Please design the cover for the opening in the hood's upright front, through which the battery packs are changed. Measure from the opening's middle. The opening is 430 mm wide and 280 mm high. Six M5 threads sit in the hood's face at x 0 and ±224, at heights of +149 and −149. A foam gasket, 3 mm thick when free, lies between cover and hood and should end up 2 mm thick.

Two things limit the outline. A bumper's top edge runs 162 mm below the middle, and the face narrows upward, to 238 mm either side at 160 mm above the middle.

The cover keeps out rain and spray and carries no load beyond its screws. It comes off with one hand tool at every pack change. Yearly number: 20.

A flat plate over a flat gasket needs no folding and seals on one plane. I cut it by laser from 5052 aluminium, 1.9 mm thick, and powder coat it. It weighs about 0.75 kg, easy to hold in one hand while the screws go in.

The plate is 466 × 316 mm, so it laps the opening by 18 mm all round. The screws lie in the middle of that lap, 9 mm from each edge of the gasket, which leaves 4 mm of foam to each side of a 10 mm stop. More lap is not to be had: the lower edge is 158 mm below the middle, 4 mm above the bumper, and the upper corners come within a few millimetres of the hood's sloping edges. Corners of 9 mm radius help there.

The six holes are 5.5 mm for M5. Foam alone doesn't stop the screws at 2 mm: tightened further, they crush it and dish the sheet. So each hole has a 2 mm stop under the cover: two M5 washers, 10 mm across and 1 mm thick each, glued on after coating and centred by a screw. I ask the gasket's designer to open its six holes from 5.5 to 10 mm, to clear the stops. The longest run without a screw is 298 mm, up each short side. That is where the sheet could bow and the foam leak, so a spray test should look there first.

The part in CadQuery (millimetres):

```python
"""Battery hatch. y counts from the hood's top, 250 above the opening's middle; z counts outward from the gasket."""

import cadquery as cq

GAUGE_14 = 1.9
CLEAR = {3: 3.4, 4: 4.5, 5: 5.5, 6: 6.6, 8: 9, 10: 11, 12: 13.5}  # clearance holes
SIDES = (-1, 1)
HOOD_T = GAUGE_14
HATCH, HATCH_DROP, HATCH_LAP = (430, 280), 250, 18  # the opening through which the packs and the hood's plugs are reached
HATCH_STOP = (5.3, 10, 2)  # two M5 washers glued under each hole, which keep the gasket at 2: bore, outside, height of both
HATCH_SCREWS = [(k * (HATCH[0] + HATCH_LAP) / 2, s * (HATCH[1] + HATCH_LAP) / 2 - HATCH_DROP) for k in (-1, 0, 1) for s in SIDES]


def make_battery_hatch():
    hatch = (
        cq.Workplane("XY")
        .center(0, -HATCH_DROP)
        .rect(HATCH[0] + 2 * HATCH_LAP, HATCH[1] + 2 * HATCH_LAP)
        .extrude(HOOD_T)
        .edges("|Z")
        .fillet(HATCH_LAP / 2)
        .faces(">Z")
        .workplane(origin=(0, 0, 0))
        .pushPoints(HATCH_SCREWS)
        .hole(CLEAR[5])
    )
    bore, outside, height = HATCH_STOP
    stops = (
        cq.Workplane("XY")
        .pushPoints(HATCH_SCREWS)
        .circle(outside / 2)
        .circle(bore / 2)
        .extrude(-height)
    )
    return hatch.union(stops)


result = make_battery_hatch()
```
